Spare rubber loops, a few grams each, need a place to hang on a folding arm so that they are at hand between matches. The hanger is fixed to an upright bar 15 mm deep from front to back, with 1 mm walls, and projects from its front face. When the arm is folded, the next bar's face is 54 mm ahead. Someone hooking a loop on may pull with 5 N. The arm moves and tips, so the hanger must not turn or work loose. It is handled with bare hands indoors. One a year is enough.

Bent wire is the least work for a single small hook, and stainless needs no coating where hands touch it. I take 3 mm wire and thread its straight end M3 for 28 mm. It passes through the bar between a plain nut in front and a lock nut behind. These need only be snug on the thin walls, and the lock nut keeps them from working loose.

Ahead of the bar the wire rises in three bends of 6 mm radius, and its tip leans back over the bowl, so a loop stays on. It reaches 35 mm from the bar's face and leaves 19 mm to the next bar.

Wire ends that are cut square scratch fingers and nick rubber, so I round both by 0.5 mm.

The weak place is the thread just outside the front nut. The tip is 25 mm ahead of it and 38 mm up, so a pull there has a lever of up to 46 mm. 5 N then gives 230 N·mm on a 2.4 mm core, about 170 MPa. That is below 304's yield even when soft, about 205 MPa.

The part in CadQuery (millimetres):

```python
"""Link hook. x runs forward from the middle of the bar, whose front face is at x = 7.5; y runs up."""

import cadquery as cq

WIRE_D = 3
WIRE_BEND = 6
WIRE_ROUND = 0.5  # on the edges of both ends, for fingers and rubber
WIRE_HOOKS = {"Arm hook": ((-14, 0), (104, 0), (95, 24), (75, 39), (61, 28)), "Link hook": ((-14, 0), (18, 0), (36, 13), (42, 26), (35, 38))}  # their corners
piece = "Link hook"

path = cq.Wire.makePolygon([cq.Vector(x, y, 0) for x, y in WIRE_HOOKS[piece]]).fillet(WIRE_BEND)
hook = (
    cq.Workplane("YZ", origin=(*WIRE_HOOKS[piece][0], 0))
    .circle(WIRE_D / 2)
    .sweep(path)
    .faces("%PLANE")
    .edges()
    .fillet(WIRE_ROUND)
)

result = hook
```
